Two end walls of a cleanroom stocker are each closed at their left end, seen from outside, by an upright that joins them to the neighbouring wall. Heights count from the floor and depths from the wall's outer face. The upright reaches from 370 to 2700 mm in a wall 30 mm thick, and has 20 mm of width between the neighbour's corner post, which offers M6 threads at 1100 and 2200 mm, 15 mm deep in the wall, and the field of the panels. These lie flat against its right side and take M4 screws 21 mm deep at up to seven heights, 510, 920, 1170, 1580, 1830, 2240 and 2645 mm. A quarter of the 315 kg roof may rest on it, and 60 are needed a year.

Only 20 mm of width is free, and a panel has to lie flat on the side from which the wall screws are put in. That settles the section and the holes.

I use 20 × 30 × 2 mm S235 tube, sawn to 2330 mm and welded to the wall's rails. At 1100 and 2200 mm an 11 mm hole in the right side lets the head of an M6 cap screw into the tube. It bears on the far wall, around a 6.6 mm hole. The head is 6 mm high and the tube 16 mm wide inside, so nothing stands out under the panel. The screw also clamps just one 2 mm wall to the corner post, and can't squeeze the tube flat.

Seven M4 threads for the panels are cut straight into the right side, with 2.9 pitches each.

Where the screw holes pass, about 145 mm² remain. A quarter of the roof gives 770 / 145 = 5.3 MPa.

CAD program (FreeCAD, mm):

```python
"""Left edge post."""

import FreeCAD as App
import Part
from FreeCAD import Vector

X = Vector(1, 0, 0)
HEIGHT = 2900
FLOOR_GAP = 60
CORNER = 50
BAR = 30
SLIM_TUBE = (20, BAR, 2)
CLEAR = {3: 3.4, 4: 4.5, 5: 5.5, 6: 6.6, 8: 9, 10: 11}
SKIRT, FASCIA = (FLOOR_GAP + CORNER, 340), (2730, HEIGHT - CORNER)
WALL = (SKIRT[1] + BAR, FASCIA[0] - BAR)
FIELD = (WALL[0] + BAR, WALL[1] - BAR)
ROW_PITCH = 660
ROWS = [(FIELD[0] + k * ROW_PITCH, min(FIELD[0] + (k + 1) * ROW_PITCH - BAR, FIELD[1])) for k in range(4)]


def size(span):
    return span[1] - span[0]


def middle(span):
    return (span[0] + span[1]) / 2


def grid(xs, ys, zs):
    return [Vector(x, y, z) for x in xs for y in ys for z in zs]


CORNER_TIES = [1100, 2200]
PANEL_SCREW_Y = 21
PANEL_SCREW_INSET = 110
LOW_PANEL_INSET = 25


def staggered(zs):
    """The heights of a tray's screws on its left and on its right edge. No two share an axis, so that it can't swivel."""
    if size(zs) < size(ROWS[0]):
        return [zs[1] - LOW_PANEL_INSET], [zs[0] + LOW_PANEL_INSET]
    return [zs[0] + PANEL_SCREW_INSET, zs[1] - PANEL_SCREW_INSET], [middle(zs)]


PANEL_SCREWS = [[z for row in ROWS for z in staggered(row)[edge]] for edge in (0, 1)]


def drill(piece, diameter, places, along, depth):
    return piece.cut([Part.makeCylinder(diameter / 2, depth, place, along) for place in places])


def upright(section, zs):
    """A tube along z with its outer face at y = 0."""
    width, depth, wall = section
    outer = Part.makeBox(width, depth, size(zs), Vector(-width / 2, 0, zs[0]))
    corners = [e for e in outer.Edges if e.BoundBox.ZLength > size(zs) / 2]
    outer = outer.makeFillet(wall, corners)
    inner = Part.makeBox(width - 2 * wall, depth - 2 * wall, size(zs), Vector(wall - width / 2, wall, zs[0]))
    return outer.cut(inner)


def sunk_holes(piece, places, along, width, wall, thread=6):
    """For screws whose heads pass the near wall of a tube and bear on the far one."""
    piece = drill(piece, 11, places, along, wall)
    return drill(piece, CLEAR[thread], places, along, width)


def panel_holes(piece, section, heights, y=PANEL_SCREW_Y, sides=(1, -1)):
    """heights: of the screws in the tube's +x wall, and in its -x wall."""
    for side in sides:
        piece = drill(piece, 4, grid([side * section[0] / 2], [y], heights[side < 0]), X * -side, section[2])
    return piece


def edge_post(side):
    width, _, wall = SLIM_TUBE
    piece = upright(SLIM_TUBE, WALL)
    piece = panel_holes(piece, SLIM_TUBE, PANEL_SCREWS, sides=[-side])
    return sunk_holes(piece, grid([-side * width / 2], [BAR / 2], CORNER_TIES), X * side, width, wall)


result = edge_post(-1)
Part.show(result)
```
